Needed: 60 a year, one for each powered foot prosthesis. The part goes on the near end of the hollow ankle shaft and holds the ankle bearing's inner ring in place.

Datum: the outer face of the inner ring.
- Inner ring: 20 mm bore, 25 outside. The seal beyond it must stay free.
- The shaft ends 0.05 mm below the datum. It has an M17 × 1 thread, 8 mm deep, in a 16 mm bore.
- The cap must first press on the ring, spring the assembly in by that 0.05 mm, and then stop hard on the shaft, so that the parts between the bearings are not squeezed further.
- Side push: up to 1,000 N.
- It is on the outside of the ankle and should stand out no more than 3 mm.
- Fitters carry ordinary hexagon keys.

The hard stop matters most here. The underside of the head is one flat face, 25 mm across, which reaches over both the inner ring and the shaft's end. It touches the ring first, and after 0.05 mm it meets the shaft, so the clamp cannot be overdone by tightening. At 25 mm it also stays clear of the seal.

The head is 1.5 mm thick. Below it a 1.5 mm relief lets the thread run out before the flat face. Then come 5 mm of M17 × 1, five turns, which carry a 1,000 N side push easily in 7075 aluminium. The stub's 6.5 mm ends inside the 8 mm thread.

A 13 mm bore from the tip lightens the stub and leaves 2 mm of wall. A hexagon hole, 4.1 mm across flats, goes right through for a 4 mm key. Everything but the hexagon is turned from bar.

The part in FreeCAD (millimetres):

```python
"""Ankle cap."""

import math

import FreeCAD as App
import Part
from FreeCAD import Vector

THREAD_RELIEF, THREAD_DEPTH = 1.5, 0.7  # the relief's width, and its depth in pitches
SHAFT_THREAD = (17, 1, 8)
CAP_HEAD_SIZE = (25, 1.5)
CAP_KEY = 4.1
CAP_STUB, CAP_WALL = 6.5, 2  # five turns of fine thread, as on a bearing's lock nut


def section_of(corners):
    """A half section, (radius, height), ready to revolve about Z."""
    points = [Vector(x, 0, z) for x, z in corners]
    return Part.Face(Part.makePolygon(points + points[:1]))


def cap_section(size, screw):
    """A flat head on a stub of fine thread, which clamps a bearing's inner ring."""
    (head, thick), (thread, pitch, _) = size, screw
    root, relief = thread / 2 - THREAD_DEPTH * pitch, THREAD_RELIEF
    return section_of([
        (0, -CAP_STUB), (root, -CAP_STUB), (thread / 2, THREAD_DEPTH * pitch - CAP_STUB), (thread / 2, -relief), (root, -relief), (root, 0),
        (head / 2, 0), (head / 2, thick - 0.5), (head / 2 - 0.5, thick), (0, thick)])


def cap_hollow(screw):
    return Part.makeCylinder(screw[0] / 2 - CAP_WALL, CAP_STUB, Vector(0, 0, -THREAD_RELIEF - CAP_STUB))


def hexagon(flats, z):
    radius = flats / 2 / math.cos(math.pi / 6)
    points = [Vector(radius * math.cos(i * math.pi / 3), radius * math.sin(i * math.pi / 3), z) for i in range(6)]
    return Part.Face(Part.makePolygon(points + points[:1]))


cap = cap_section(CAP_HEAD_SIZE, SHAFT_THREAD).revolve(Vector(0, 0, 0), Vector(0, 0, 1), 360)
cap = cap.cut(cap_hollow(SHAFT_THREAD))
cap = cap.cut(hexagon(CAP_KEY, -CAP_STUB).extrude(Vector(0, 0, 2 * CAP_STUB)))

result = cap
Part.show(result)
```
